- A ball screw nut is sold without its screw. This part keeps three rings of loose balls in place until the customer winds the nut onto the thread.
- The balls leave a clear circle of 13.42 mm. The nut is 42 mm long.
- It must slip over the screw's 10 mm end journal and meet the thread, whose root is 13.35 mm.
- A cable tie, 3.6 × 1.2 mm, passes through it and holds the nut on. The tie lets the nut slide 46 mm, and the nut must stay wholly on the part.
- Packed length, with the tie's bends, is 120 mm at most.
- Loads are light: handling and the pull of the tie. Grease is present.
- 50,000 a year; it is thrown away after use.

A throwaway part with one constant section is cheapest as an extruded tube, sawn to length and deburred. Polypropylene is cheap, withstands grease and is smooth enough for the balls to slide on.

The outside is 13.2 mm. That leaves 0.11 mm under the balls all round, and keeps the tube just below the screw's root, so its end does not stand proud where the nut passes onto the thread.

A 1 mm wall gives an 11.2 mm bore, which has 0.6 mm of room round the journal and takes the tie's strap.

The nut and its slide need 42 + 46 = 88 mm. At 95 mm the tube has 7 mm to spare, and 25 mm of the packed length is left for the tie's bends.

CAD program (build123d, mm):

```python
"""Shipping tube."""

from build123d import *

TUBE_D, TUBE_WALL = 13.2, 1  # just under the screw's root; slips over its end journal of 10
TUBE_BACK, TUBE_FRONT = -23, 72

with BuildPart() as tube:
    with BuildSketch():
        Circle(TUBE_D / 2)
        Circle(TUBE_D / 2 - TUBE_WALL, mode=Mode.SUBTRACT)
    extrude(amount=TUBE_FRONT - TUBE_BACK)

result = tube.part
```
